This catch lets a fishing reel's crank wind forward and blocks it backward. Origin: the pawl's pivot axis, seen from the crank side; mm.

- The pivot pin is 4 across. Between its shoulder and its clip there is room for 1.7 of thickness.
- The ratchet's axis is at (9.81, −17.5). It is 1.5 thick, 20.4 across the tips and 17 across the roots, with twelve teeth. Winding turns it clockwise.
- Each tooth has one radial flank, which must be caught at about 60° from the x axis, measured round the ratchet's axis. The load there is 576 N.
- Forward, each tooth must lift the pawl clear.
- A spring wire of 0.5 presses on the pawl's back at about (7.1, −0.5), toward the ratchet.
- Greased; salt water can reach it.
- 20,000 a year.

The pawl works as a short strut, so I point it from the pivot almost along the tooth's push. The line of force misses the pivot by about 0.9 mm, on the side that draws the nose deeper into the teeth. The spring only has to bring it there.

It is blanked from 1.5 mm stainless 420, the ratchet's own thickness, then hardened to 46 HRC and passivated. The nose ends in a radial face that matches the tooth's flank. They overlap by 1.65 mm, so the contact pressure is 576 / (1.65 × 1.5) = 233 MPa, which the hard steel takes easily.

The underside is hollowed to pass over the next tooth, and both long edges have 8 mm radii where they bend. Round the pivot an eye of 4 mm radius holds a 4.2 mm hole, free on the 4 mm pin. The hole's bearing pressure is 96 MPa.

The model, in CadQuery:

```python
"""Pawl."""

from math import cos, radians, sin
import cadquery as cq


def polar(r, angle, centre=(0, 0)):
    return centre[0] + r * cos(radians(angle)), centre[1] + r * sin(radians(angle))


SHEET = 1.5
MODULE = 0.7
GEAR_TEETH = 45
PINION_TEETH = 11
GEAR_SHIFT = -0.1
PINION_SHIFT = 0.4
SPOOL = (-3, 0)
CENTRES = MODULE * ((GEAR_TEETH + PINION_TEETH) / 2 + GEAR_SHIFT + PINION_SHIFT)
DRIVE = (SPOOL[0] + CENTRES, 0)
RATCHET_ROOT = 17
PAWL = (7, 17.5)
PAWL_AT = 60
PAWL_PIN = 4

centre = (DRIVE[0] - PAWL[0], -PAWL[1])
inner_bend = polar(11.4, PAWL_AT + 32, centre)
outer_bend = (9, -2)

arm = (
    cq.Workplane("XY")
    .polyline([
        (-1, -3),
        inner_bend,
        polar(RATCHET_ROOT / 2 + 0.05, PAWL_AT, centre),
        polar(10.7, PAWL_AT, centre),
        outer_bend,
        (1, 3),
    ])
    .close()
    .extrude(SHEET)
    .edges(
        cq.selectors.NearestToPointSelector((*inner_bend, SHEET / 2))
        + cq.selectors.NearestToPointSelector((*outer_bend, SHEET / 2))
    )
    .fillet(8)
)

result = (
    arm.union(cq.Workplane("XY").circle(4).extrude(SHEET))
    .faces(">Z")
    .workplane(origin=(0, 0, 0))
    .hole(PAWL_PIN + 0.2)
)
```
